- Holds one wheel's half shaft on an AGV's gearcase and closes its oil room. Distances run outward from the axle's middle.
- Case: face at 56.5 mm, bore 126 mm, at least 12.5 mm deep; M8 threads at (±44, ±58) and (±58, ±44) mm. The case ends 79 mm below the axle.
- Differential's ball bearing: 80 mm outside, 30 to 43 mm, then a 0.5 mm shim. A gear turns round it with 96 mm inside diameter.
- Taper cups, backs facing: 55 mm, back at 59 mm; 68 mm, back at 63 mm.
- Shaft seal 50 × 72 × 8 mm; O-ring 122 × 2.5 mm.
- Wheel: rim from 72 mm, hollow 146 mm across inside; hub flange from 92 mm.
- Load: 7.36 kN at 107 mm.
- Damp dust outside. 800 a year.

Three bearings, a seal and a spigot must share one axis, so one piece holds them all. At 800 a year a sand casting in ductile iron saves most of the chips that a 166 mm bar would cost; the seats are then turned.

The wheel's load acts 50.5 mm outside the case's face, a moment of 372 N m. Over the eight screws that is about 1 kN on the worst one, which M8 takes easily.

The flange is 13 mm thick and ends at 69.5 mm, 2.5 mm short of the rim. Screw heads are sunk 8.5 mm for the same reason. Flats 138 mm apart keep it 10 mm above the case's lower edge.

Outside the flange an 88 mm boss reaches into the wheel's hollow to 91 mm and leaves 8 mm of wall round the seal. Inside, a 92 mm nose carries the ball bearing and clears the gear by 2 mm.

A rib of 50 mm bore between the cups takes their thrust. The 125.9 mm spigot has a groove of 122 mm root, which squeezes the O-ring to 2 mm.

The model, in FreeCAD:

```python
"""Bearing carrier."""

import FreeCAD as App
import Part
from FreeCAD import Vector

LEAD = 0.5  # lead-in chamfer
WIDE_SLIP = 0.1
N7 = 0.02
CLEAR = {5: 5.5, 6: 6.6, 8: 9}
SPOT = {5: 9.5, 6: 10.5, 8: 14}  # counterbores
B6911 = (55, 80, 13)
T32006 = (30, 55, 17, 17, 13, 5.9, 19, 16, 14.1, -76.8, 87.4)
T32008 = (40, 68, 19, 19, 14.5, 6.6, 22, 13.9, 12.4, -114, 126)
SEAL = (50, 72, 8)
PAD_X = 56.5  # the carriers' seats stand out from the cast sides
SIDE_BORE = 126
CAGE_SHIM = (72, 79.8, 0.5)
CARRIER_SCREWS = [(a * u, b * v) for u, v in ((44, 58), (58, 44)) for a in (-1, 1) for b in (-1, 1)]
TRUNNION_X = 30
INNER_CONE_X, OUTER_CUP_X = 42, 63
INNER_CUP_X = INNER_CONE_X + T32006[2]
CARRIER_NOSE_D, CARRIER_D, CARRIER_END, CARRIER_RIB = 92, 88, 91, 50
CARRIER_FLANGE_D, CARRIER_FLATS, CARRIER_FLANGE_T, CARRIER_SINK = 166, 138, 13, 8.5
CARRIER_SPIGOT_X, O_RING, O_GROOVE_X, O_GROOVE_W = 45, (122, 2.5), 48, 3.4


def section(corners):
    """Half section for a revolve about z. A corner is (diameter, z); a third number chamfers it, or rounds it if negative."""
    points = [Vector(d / 2, 0, z) for d, z, *_ in corners]
    ends = []
    for i, (d, z, *edge) in enumerate(corners):
        size = abs(edge[0]) if edge else 0
        back = (points[i - 1] - points[i]).normalize()
        ahead = (points[(i + 1) % len(points)] - points[i]).normalize()
        ends.append((points[i] + back * size, points[i] + ahead * size))
    edges = []
    for i, (d, z, *edge) in enumerate(corners):
        start, end = ends[i]
        edges.append(Part.LineSegment(ends[i - 1][1], start).toShape())
        if edge and edge[0] > 0:
            edges.append(Part.LineSegment(start, end).toShape())
        elif edge:
            # the corner is square
            centre = start + end - points[i]
            middle = centre + (points[i] - centre).normalize() * -edge[0]
            edges.append(Part.Arc(start, middle, end).toShape())
    return Part.Face(Part.Wire(edges))


def groove(root, start, width):
    return section([(root, start), (2 * root, start), (2 * root, start + width), (root, start + width)])


def revolve(face):
    return face.revolve(Vector(0, 0, 0), Vector(0, 0, 1), 360)


def drill(diameter, depth, top):
    return Part.makeCylinder(diameter / 2, depth, top, Vector(0, 0, -1))


def counterbore(size, sink, depth, top):
    return drill(SPOT[size], sink, top).fuse(drill(CLEAR[size], depth, top))


TRUNNION_END = TRUNNION_X + B6911[2]
CARRIER_FACE = PAD_X + CARRIER_FLANGE_T
SEAL_X = CARRIER_END - SEAL[2] - 0.5  # floor of the seal's bore
CARRIER_OUT = [(CARRIER_NOSE_D, TRUNNION_X, 1), (CARRIER_NOSE_D, CARRIER_SPIGOT_X), (SIDE_BORE - WIDE_SLIP, CARRIER_SPIGOT_X, 1), (SIDE_BORE - WIDE_SLIP, PAD_X), (CARRIER_FLANGE_D, PAD_X, LEAD),
               (CARRIER_FLANGE_D, CARRIER_FACE, LEAD), (CARRIER_D, CARRIER_FACE, -3), (CARRIER_D, CARRIER_END, 1)]
INNER_CUP_BORE, OUTER_CUP_BORE, SHIM_X = T32006[1] - N7, T32008[1] - N7, TRUNNION_END + CAGE_SHIM[2]
CARRIER_IN = [(B6911[1], TRUNNION_X, LEAD), (B6911[1], SHIM_X), (B6911[1] - 6, SHIM_X), (B6911[1] - 6, TRUNNION_END + 1.5), (INNER_CUP_BORE, TRUNNION_END + 1.5, LEAD),
              (INNER_CUP_BORE, INNER_CUP_X), (CARRIER_RIB, INNER_CUP_X), (CARRIER_RIB, OUTER_CUP_X - 1), (T32008[1] - 8, OUTER_CUP_X - 1), (T32008[1] - 8, OUTER_CUP_X),
              (OUTER_CUP_BORE, OUTER_CUP_X), (OUTER_CUP_BORE, SEAL_X, LEAD), (SEAL[1], SEAL_X), (SEAL[1], CARRIER_END, LEAD)]

carrier = revolve(section(CARRIER_OUT + CARRIER_IN[::-1]))
carrier = carrier.cut(revolve(groove(O_RING[0], O_GROOVE_X, O_GROOVE_W)))
carrier = carrier.common(Part.makeBox(CARRIER_FLATS, CARRIER_FLATS, CARRIER_END, Vector(-CARRIER_FLATS / 2, -CARRIER_FLATS / 2, 0)))
for x, y in CARRIER_SCREWS:
    carrier = carrier.cut(counterbore(8, CARRIER_SINK, CARRIER_FLANGE_T, Vector(x, y, CARRIER_FACE)))

result = carrier
Part.show(result)
```
